In the snout of a toy dinosaur, an infrared emitter, a 38 kHz receiver and a reflection detector look forward side by side at 7.5 mm pitch, the receiver in the middle, and stray light must not pass from emitter to detector inside. The housing is held between two head halves by 4 mm six-sided sockets that begin 12.7 mm either side of its centre, and shows through a slot of 24.5 × 8.5 mm, whose outer edge is about 12.5 mm ahead of the sockets' axis. Its board, 21.4 × 12.4 × 1.2 mm, lies 2.7 mm below centre with its front face 7.2 mm ahead of the axis, and goes in from behind before a separate back is pressed on; five leads are soldered through it 6.8 mm below the centre, and their joints need room in front of it; the receiver's body takes up to 8 × 5.4 × 5 mm, and 50,000 housings are needed a year.

Stray light decides the inside. The emitter and detector each look through a 4.4 mm tube that runs down to the board. Between these tubes the receiver has its own pocket, with about 1.2 mm of black ABS on either side. All three mouths flare to 5.6 mm, and the pocket ends only 1 mm behind the face, which gives the receiver a wide view.

The board is larger than the slot and hangs low, so the body behind is a 25 × 16 mm box set 2.7 mm below the nose. The nose is 24 × 8 mm and has 0.25 mm round it in the slot. The box is open at the rear for the board and the back.

Two solid pegs, 5 mm long, stand out sideways into the head's sockets. The injection mould is parted through their axis, so they need no slides, and the tubes and box draw fore and aft.

The model, in FreeCAD:

```python
"""Sensor housing front. Z points out of the snout, X across. The receiver stands just behind its mouth; emitter and detector each have a tube down to the board."""

import math
import FreeCAD as App
import Part
from FreeCAD import Vector

DRAFT = 1.5
GRIP = 0.09  # of a peg across the flats of its six-sided socket; the steel of each is cut to fit at the tool trial
LAND, SEAT_TAPER = 1.6, 0.012  # the straight length of a seat, and its draft beyond that
PEG = 4
SENSOR, SENSOR_NOSE, SENSOR_SIZE, SENSOR_PITCH = (213, 231.6), 226.4, (24, 8), 7.5
SENSOR_BOX, SENSOR_DROP, SENSOR_DEPTH, SENSOR_WALL = (25, 16), 2.7, (-3, 8.6), 1.6  # the box hangs below its nose
SENSOR_FACE = 7.2
SENSOR_WIRES = -6.8
RECEIVER_ROOM, SENSOR_TUBE, SENSOR_MOUTH = (8.2, 5.6, 5.2), 4.4, 5.6


def polar(at, length, angle):
    return at[0] + length * math.cos(math.radians(angle)), at[1] + length * math.sin(math.radians(angle))


def oblong(at, length, width, radius=0.5):
    """The centres of an oblong's corner arcs, anticlockwise, each with the angle that its arc starts at, and their radius."""
    x, y = length / 2 - radius, width / 2 - radius
    return [((at[0] + a * x, at[1] + b * y), start) for a, b, start in ((-1, -1, 180), (1, -1, 270), (1, 1, 0), (-1, 1, 90))], radius


def contour(outline, level, inset=0):
    """The outline as lines and arcs at a level."""
    centres, radius = outline
    arcs = [[Vector(*polar(centre, radius - inset, start + turn), level) for turn in (0, 45, 90)] for centre, start in centres]
    edges = []
    for arc, following in zip(arcs, arcs[1:] + arcs[:1]):
        edges.append(Part.Arc(*arc).toShape())
        edges.append(Part.LineSegment(arc[2], following[0]).toShape())
    return Part.Wire(edges)


def tapers(foot, top, mid, edge, draft):
    """Levels and insets of a drafted feature that is widest at mid, or else at its foot, and has its top edge broken."""
    mid, slope = foot if mid is None else mid, math.tan(math.radians(draft))
    shoulder = top - edge
    levels = [foot, mid, shoulder] if foot < mid < shoulder else [foot, shoulder]
    sections = [(z, abs(z - mid) * slope) for z in levels]
    if edge:
        sections.append((top, abs(shoulder - mid) * slope + 0.8 * edge))
    return sections


def pad(outline, foot, top, mid=None, edge=0, draft=DRAFT):
    """An outline extruded with draft."""
    return Part.makeLoft([contour(outline, z, d) for z, d in tapers(foot, top, mid, edge, draft)], True, True)


def turned(at, profile):
    """A profile of radii and levels, revolved about a place."""
    points = [Vector(at[0] + r, at[1], z) for r, z in profile]
    face = Part.Face(Part.makePolygon(points + points[:1]))
    return face.revolve(Vector(*at, 0), Vector(0, 0, 1), 360)


def peg(at, root, mouth, tip, d=PEG):
    """It rises from its root, and is pressed into its socket from the mouth on: straight over the land, drafted beyond. It is not cored here."""
    r = (d + GRIP) / 2
    end = r - (tip - mouth - LAND) * SEAT_TAPER
    return turned(at, [(0, root), (r + (mouth - root) * SEAT_TAPER, root), (r, mouth), (r, mouth + LAND),
                       (end + 0.4 * SEAT_TAPER, tip - 0.4), (end - 0.3, tip), (0, tip)])


def sensor_holes():
    return [(k * SENSOR_PITCH, 0) for k in (-1, 0, 1)]


def sensor_room():
    return oblong((0, -SENSOR_DROP), *(size - 2 * SENSOR_WALL for size in SENSOR_BOX), radius=1)


rear, front = SENSOR_DEPTH
nose, chin = SENSOR_NOSE - SENSOR[0], (0, SENSOR_WIRES + 1.4)
*across_receiver, height = RECEIVER_ROOM

part = pad(oblong((0, -SENSOR_DROP), *SENSOR_BOX, radius=2.5), rear, front, mid=0, edge=0.4, draft=0.7)
part = part.multiFuse([
    pad(oblong((0, 0), *SENSOR_SIZE, radius=3.8), front - 0.5, nose, edge=0.5, draft=1),
    pad(oblong(chin, SENSOR_BOX[0] - 2.6, 8.2, radius=1.5), front - 0.5, front + 1.3, edge=0.3),
]).removeSplitter()

side_peg = peg((0, 0), SENSOR_BOX[0] / 2 - 1, SENSOR_BOX[0] / 2 + 0.2, SENSOR_BOX[0] / 2 + 5.2)
part = part.multiFuse([side_peg.rotated(Vector(0, 0, 0), Vector(0, 1, 0), way * 90) for way in (1, -1)]).removeSplitter()

part = part.cut([
    pad(sensor_room(), rear - 0.1, rear + 2.5, draft=0),
    pad(sensor_room(), rear + 2.5, SENSOR_FACE, draft=0.6),
    pad(oblong(chin, SENSOR_BOX[0] - 5.4, 5, radius=1), SENSOR_FACE - 0.1, front),
    pad(oblong((0, -across_receiver[1] / 2), across_receiver[0] - 0.4, 2), SENSOR_FACE - 0.1, front),
    pad(oblong((0, 0), *across_receiver), SENSOR_FACE - 0.1, SENSOR_FACE + height, draft=0.7),
]).removeSplitter()

tube = [(0, SENSOR_FACE - 0.1), (SENSOR_TUBE / 2, SENSOR_FACE - 0.1), (SENSOR_TUBE / 2 + 0.05, SENSOR_FACE + height + 0.4),
        (SENSOR_MOUTH / 2, nose), (0, nose)]
part = part.cut([turned(p, tube) for p in sensor_holes()]).removeSplitter()

result = part
Part.show(result)
```
